Behind each of the survey boat's two propellers goes a guard that is also the jet's nozzle. It comes off by hand to clear weed. 300 a year.

Datum is the duct's rear end, on the axis. The duct is 98.4 mm in diameter there, with a bore of 92.6 mm, and 98.7 mm in diameter 12 mm further forward. Two lugs, 5 mm thick, stand opposite each other 6 mm ahead of the end and reach out to 52 mm radius. Beside each, 12 mm round the duct, clockwise as seen from astern, is a 5.4 mm hole for a rubber locking plug. The propeller's hub, 30 mm thick, ends 15 mm aft. The outlet should have about 2,500 mm², and no 12 mm finger may reach the blades. The jet pushes the guard aft with about 65 N. The keel line passes 54 mm below the axis. Sun, sand and knocks from astern.

It has to go on without tools, so I use a bayonet: push on, turn by 12 mm at the lugs, and the plugs go through the same L-shaped windows into the duct and block the way back. Each lug carries 33 N and overlaps the guard's wall by 5 × 2.4 mm, which makes under 3 MPa.

At 300 a year a mould pays. PP-GF30 takes no water and is stiff enough at about 3 mm of wall, which thins to 2.3 mm at the outlet. Plain PP turns brittle in the sun, so the grade has to be black and UV-stabilised. Two slides form the windows.

The front sleeve fits over the duct with 0.3 to 0.4 mm and stops on a step at its end. Behind the hub the bore narrows from 92 to 56 mm, which gives the 2,500 mm². The tightest place is at the grille, so the two cores meet there and pull apart.

Two rings and six vanes, 2 mm thick, make the grille. Its gaps are 9 to 9.5 mm and the centre hole 11 mm. It blocks about a fifth of the bore, which costs some thrust. The outside stays within 53 mm radius, above the keel line.

CAD program (CadQuery, mm):

```python
"""Propeller guard. The nozzle with its grille; it turns onto the duct's two lugs.

z runs aft along the axis; the datum, the duct's rear end, lies at z = 138.
"""

import math
import cadquery as cq

DUCT_END = 138
NOZZLE_D = 61
NOZZLE_END = 208
NOZZLE_BLEND = 30
DRAFT = 1
BAYONET_D, BAYONET_L, BAYONET_THROW, LUG_D = 106, 12, 12, 5
GUARD_OUTSIDE = [(BAYONET_D / 2, DUCT_END - BAYONET_L), (52.8, DUCT_END + 1), (49.3, DUCT_END + 5), (49, 152), (31, 186), (NOZZLE_D / 2, NOZZLE_END)]
GUARD_INSIDE = [(49.7, DUCT_END - BAYONET_L), (49.5, DUCT_END), (46.3, DUCT_END), (46, 151), (28.2, 185), (28, 196), (28.2, NOZZLE_END)]
SIDES = (-1, 1)


def tan(degrees):
    return math.tan(math.radians(degrees))


def drafted_ring(d, thickness, z0, z1):
    less = (z1 - z0) * tan(DRAFT)
    return (
        cq.Workplane("XZ")
        .polyline([((d - thickness) / 2, z0), ((d + thickness) / 2, z0), ((d + thickness) / 2 - less, z1), ((d - thickness) / 2 + less, z1)])
        .close()
        .revolve(360, (0, 0, 0), (0, 1, 0))
    )


def drafted_vanes(count, r0, r1, thickness, z0, z1):
    tip = thickness / 2 - (z1 - z0) * tan(DRAFT)
    vane = (
        cq.Workplane("YZ", origin=(r0, 0, 0))
        .polyline([(-thickness / 2, z0), (thickness / 2, z0), (tip, z1), (-tip, z1)])
        .close()
        .extrude(r1 - r0)
    )
    return [vane.rotate((0, 0, 0), (0, 0, 1), 360 * (k + 0.5) / count) for k in range(count)]


def bayonet_slot(side, depth):
    """An L-shaped window for a lug; the plug stands in its corner."""
    plane = cq.Plane(
        origin=(0, side * (BAYONET_D / 2 + 0.5), DUCT_END - BAYONET_L / 2),
        xDir=(-side, 0, 0),
        normal=(0, side, 0),
    )
    return (
        cq.Workplane(plane)
        .slot2D(BAYONET_THROW + LUG_D + 0.7, LUG_D + 0.7)
        .extrude(-depth)
        .union(
            cq.Workplane(plane)
            .center(-BAYONET_THROW / 2, -BAYONET_L / 4)
            .rect(LUG_D + 1.6, BAYONET_L / 2)
            .extrude(-depth)
        )
    )


throat, grille = GUARD_INSIDE[-2]
wall = (
    cq.Sketch()
    .polygon([*GUARD_OUTSIDE, *GUARD_INSIDE[::-1], GUARD_OUTSIDE[0]])
    .vertices(cq.selectors.BoxSelector((0, GUARD_INSIDE[-3][1] - 0.5, -1), (BAYONET_D, GUARD_OUTSIDE[-2][1] + 0.5, 1)))
    .fillet(NOZZLE_BLEND)
    .reset()
)
guard = cq.Workplane("XZ").placeSketch(wall).revolve(360, (0, 0, 0), (0, 1, 0))

for d in (13, 35):
    guard = guard.union(drafted_ring(d, 2, grille, grille + 8))
for vane in drafted_vanes(6, 6.5, throat + 1, 2, grille, grille + 8):
    guard = guard.union(vane)
for side in SIDES:
    guard = guard.cut(bayonet_slot(side, 5.5))

result = guard
```
